Each of a mower's two cutter spindles is driven by one XPA belt at 3,600 rpm, at the engine's own speed from a pulley of 112 mm pitch diameter. The belts run at different levels: 14 mm above the upper bearing's face on one spindle and 29 mm on the other. The spindle is 30 mm in diameter, ends 29 mm above that face, and has an 8 × 7 × 25 mm key and an M10 end thread for a bolt with a 38 mm washer. The bearing's inner ring is 40 mm across. Bolt heads round the spindle, on a 100 mm circle, rise 2.1 mm above the bearing's face. The belt slips at 29 N m. Dust and clippings; 600 a year.

A ratio of 1:1 fixes the pitch diameter at 112 mm. I give the pulley two SPA grooves, 14 and 29 mm up, and each spindle uses one. One part then fits both sides, for 15 mm of extra rim.

It is turned from C45 in place of a casting, which would need a pattern. The 40 mm hub rests on the bearing's inner ring and stands 4 mm below the rim, so the rim passes 1.9 mm over the bolt heads. On top, an 80 mm recess sinks the washer and part of the bolt. The hub ends at 30 mm, 1 mm above the spindle, so the bolt clamps hub and bearing instead of bottoming on the shaft.

The keyway is broached through. At belt slip the key carries 29 / 0.015 = 1.9 kN on about 51 mm², or 38 MPa.

CAD program (OpenSCAD, mm):

```openscad
// Spindle pulley.

$fn = 180;

LEAD_IN = 0.8;
B6206 = [30, 62, 16, 40];
KEY_W = 8;
KEY_H = 7;
KEY_SUNK = 4;
KEY_ROOM = 0.3;
HOUSING_TOP = 6;  // from the deck's top up to the upper bearing's face, which is the pulley's z = 0
LARGE_PULLEY = 112;
GROOVE_STEP = 15;
GROOVE_W = 11;
GROOVE_DEPTH = 11;
GROOVE_ANGLE = 34;
RIM_ABOVE = 2.8;
GROOVES_Z = [for (i = [0:2]) 20 + i * GROOVE_STEP];  // belts' heights above the deck's top: right spindle, left spindle, generator
PULLEY_EDGE = 10;
PULLEY_HUB_D = 40;
PULLEY_HUB_TOP = 30;
PULLEY_DISH_D = 80;
eps = 0.01;

// Section of a hub's keyway, toward +x.
module keyway(bore, w = KEY_W, proud = KEY_H - KEY_SUNK) {
    translate([0, -w / 2])
        square([bore / 2 + proud + KEY_ROOM, w]);
}

// Half the width of an SPA groove, so far above the pitch line.
function groove_half(above) = GROOVE_W / 2 + above * tan(GROOVE_ANGLE / 2);

function grooved_rim(d, grooves) =
    let (
        rim = d / 2 + RIM_ABOVE,
        root = d / 2 - GROOVE_DEPTH,
        wide = groove_half(RIM_ABOVE),
        narrow = groove_half(-GROOVE_DEPTH)
    )
    [
        [rim, grooves[0] - PULLEY_EDGE],
        for (z = grooves)
            each [[rim, z - wide], [root, z - narrow], [root, z + narrow], [rim, z + wide]],
        [rim, grooves[len(grooves) - 1] + PULLEY_EDGE]
    ];

SPINDLE_GROOVES_Z = [for (i = [0:1]) GROOVES_Z[i] - HOUSING_TOP];

rim = grooved_rim(LARGE_PULLEY, SPINDLE_GROOVES_Z);
bore = B6206[0] / 2 + 0.02;
low = rim[0][1];
high = rim[len(rim) - 1][1];

module pulley() {
    difference() {
        rotate_extrude()
            polygon(concat(rim, [
                [PULLEY_DISH_D / 2, high],
                [PULLEY_DISH_D / 2, PULLEY_HUB_TOP],
                [bore, PULLEY_HUB_TOP],
                [bore, LEAD_IN],
                [bore + LEAD_IN, 0],
                [PULLEY_HUB_D / 2, 0],
                [PULLEY_HUB_D / 2, low]
            ]));
        translate([0, 0, -eps])
            linear_extrude(high + eps)
                keyway(B6206[0]);
    }
}

pulley();
```
